A floor robot flicks dirt out of corners with a brush that turns about a vertical axis at 150 rpm. Your part is the body that carries the bristles. Heights are from the floor.

It carries three nylon tufts, 120° apart. Each root is 2.2 mm wide and 1.6 thick, and lies between radius 29 (height 7) and radius 37 (height 6.2). The tips sweep the floor at radius 76.

Above is the drive journal, 11 mm across, ending at 16.8. A clip comes from below and locks into it: head 10 mm across, up to height 9, then a 7 × 3.4 mm shank that turns the brush. The cover round it has a 30.6 mm hole in a dish of radius 43.3, rising from height 10 at its edge to 15.5 at the hole.

Torque is 0.04 N m, 0.15 when jammed. It meets chair legs, cables, hair and water. We need 600,000 a year.

Arms that strike chair legs all day should bend rather than break, so the body is TPE, injection moulded over the three tufts. That alone does not hold the bristles: as drawn, their roots are straight and smooth, and the rubber touches only the outer filaments. Before it is made, the TPE must be specified as a grade that bonds to nylon, and each tuft's inner end must be melted into one piece before moulding; then no glue is needed.

Each arm is 4.4 mm wide and reaches radius 37. At its tip it is 3.4 mm high, which leaves 0.9 mm of rubber above and below the tuft and 1.1 mm on each side. The lowest point is 4.5 mm above the floor.

The hub is a domed shell of 28.6 mm diameter, with 1 mm of play round it in the cover's hole. A solid core in its middle takes the clip. Its slot is 0.06 mm smaller than the shank and 7.7 mm deep; a jam presses about 2.4 MPa on its flanks. The clip's head sits in a round recess, so the crown stays smooth for hair.

The mould parts on a cone that follows the sloping arms.

The part in build123d (millimetres):

```python
"""Side brush."""

from functools import cache
from build123d import *

DRAFT, DEEP = 1, 0.55  # degrees; tall walls take the smaller one
TIGHT = 0.06
BRUSH_R = 76
BRUSH_ARM_R = 37
BRUSH_HUB_R = 14.3


def rect(x0, x1, y0, y1, r=0):
    with BuildSketch() as sketch:
        with Locations(((x0 + x1) / 2, (y0 + y1) / 2)):
            RectangleRounded(abs(x1 - x0), abs(y1 - y0), r) if r else Rectangle(abs(x1 - x0), abs(y1 - y0))
    return sketch.sketch


def tile(width, length, r=0, at=(0, 0), turn=0):
    return Pos(*at) * Rot(0, 0, turn) * rect(-width / 2, width / 2, -length / 2, length / 2, r)


def disc(d, *spots):
    with BuildSketch() as sketch:
        with Locations(*(spots or [(0, 0)])):
            Circle(d / 2)
    return sketch.sketch


def shape(*corners):
    """A closed outline. A corner (x, y, r) is rounded; a corner in a list, [x, y], is a point on an arc between its neighbours."""
    with BuildSketch() as sketch:
        with BuildLine():
            for before, here, after in zip(corners[-1:] + corners[:-1], corners, corners[1:] + corners[:1]):
                if isinstance(here, list):
                    ThreePointArc(before[:2], tuple(here), after[:2])
                elif not isinstance(after, list):
                    Line(here[:2], after[:2])
        make_face()
        for x, y, r in (c for c in corners if len(c) == 3):
            fillet(sketch.vertices().sort_by_distance((x, y, 0))[0], r)
    return sketch.sketch


def prism(sketch, start, end, draft=DRAFT, on=Plane.XY):
    """The sketch, carried from start to end along the plane's normal. It narrows on the way by the draft; a negative draft widens it."""
    way, solids = (1 if end > start else -1), []
    for face in sketch.faces():
        solid = extrude(Pos(0, 0, start) * face, abs(end - start), dir=(0, 0, way), mode=Mode.PRIVATE).solid()
        if draft:
            sides = [f for f in solid.faces() if f.geom_type != GeomType.PLANE or abs(f.normal_at().Z) < 0.5]
            solid = solid.draft(sides, Plane((0, 0, start), z_dir=(0, 0, way)), draft)
        solids.append(solid.moved(on.location))
    return solids


def turned(profile, *spots, on=Plane.XY):
    """The profile (radius, height), revolved about the plane's normal at each place."""
    solid = revolve(Plane.XZ * profile, Axis.Z, mode=Mode.PRIVATE).solid()
    return [solid.moved(on.location * Pos(*spot)) for spot in spots or [(0, 0)]]


def cut(*tools):
    add([solid for tool in tools for solid in tool], mode=Mode.SUBTRACT)


def join(*features):
    add([solid for feature in features for solid in feature])


def keep(tool):
    add(tool, mode=Mode.INTERSECT)


def bore(d, spots, start, end, on=Plane.XY):
    """Holes from core pins: the deep ones taper toward their end."""
    return prism(disc(d, *spots), start, end, DEEP if abs(end - start) > 4.6 else 0, on)


ALONG = Plane((0, 0, 0), x_dir=(1, 0, 0), z_dir=(0, -1, 0))  # sketches in x and z, carried along -y


def endwise(sketch, y0, y1, draft=DRAFT):
    """A sketch in x and z, carried from y0 to y1."""
    return prism(sketch, -y0, -y1, draft, ALONG)


BRUSH_Z = (7.2, 16.7)  # a level 0.3 below the hub's crown, and the hub's rim
TUFT_LINE = [(29, 7), (BRUSH_ARM_R, 6.2), (58, 0.45), (BRUSH_R + 1, 0.45)]  # the bristles bend onto the floor


@cache
def make_brush_tuft():
    """Along +x, as it lies in an arm."""
    thick, bunches, fan = (1.6, 1.6, 0.7, 0.7), 9, 7
    with BuildPart() as tuft:
        join(endwise(shape(*[(r, z - t / 2) for (r, z), t in zip(TUFT_LINE, thick)], *[(r, z + t / 2) for (r, z), t in zip(TUFT_LINE[::-1], thick[::-1])]),
                     -8, 8, 0))
        step, tips = 2 * fan / bunches, []
        for k in range(bunches):
            y = -fan + k * step
            tips += [(BRUSH_R - 0.3 - abs(k - 4) * 0.1, y + 0.2), (BRUSH_R - 0.3 - abs(k - 4) * 0.1, y + step - 0.2),
                     (48 + 5 * (k % 2), (y + step) * (0.39 + 0.11 * (k % 2)))]
        keep(prism(shape((TUFT_LINE[0][0], -1.1), (BRUSH_ARM_R, -1.1), *tips[:-1], (BRUSH_ARM_R, 1.1), (TUFT_LINE[0][0], 1.1)), 0, 10, 0))
    return tuft.part


BRUSH_ARMS = (0, 120, 240)


@cache
def make_side_brush():
    crown, rim = BRUSH_Z
    arm = shape((6, crown + 0.2), (20, 6.4), (BRUSH_ARM_R, 4.5), (BRUSH_ARM_R, 7.9), (23, 9.8), (BRUSH_HUB_R, 15.2), (12, 13), (6, 9.5))
    with BuildPart() as brush:
        join(turned(shape((0, crown + 0.3), (5.2, crown + 0.3), [11, 9.9], (BRUSH_HUB_R, 15), (BRUSH_HUB_R, rim),
                          (12.2, rim), [10, 12.2], (5.6, 10.2), (5.4, rim), (0, rim))))
        one = endwise(arm, -2.2, 2.2, 0)[0]
        join([one.rotate(Axis.Z, angle) for angle in BRUSH_ARMS])
        cut([make_brush_tuft().solid().rotate(Axis.Z, angle) for angle in BRUSH_ARMS])
        cut(prism(tile(7 - TIGHT, 3.4 - TIGHT), crown, rim, 0), bore(10 - TIGHT, [(0, 0)], crown - 1, crown + 1.8))
    return brush.part


result = make_side_brush()
```
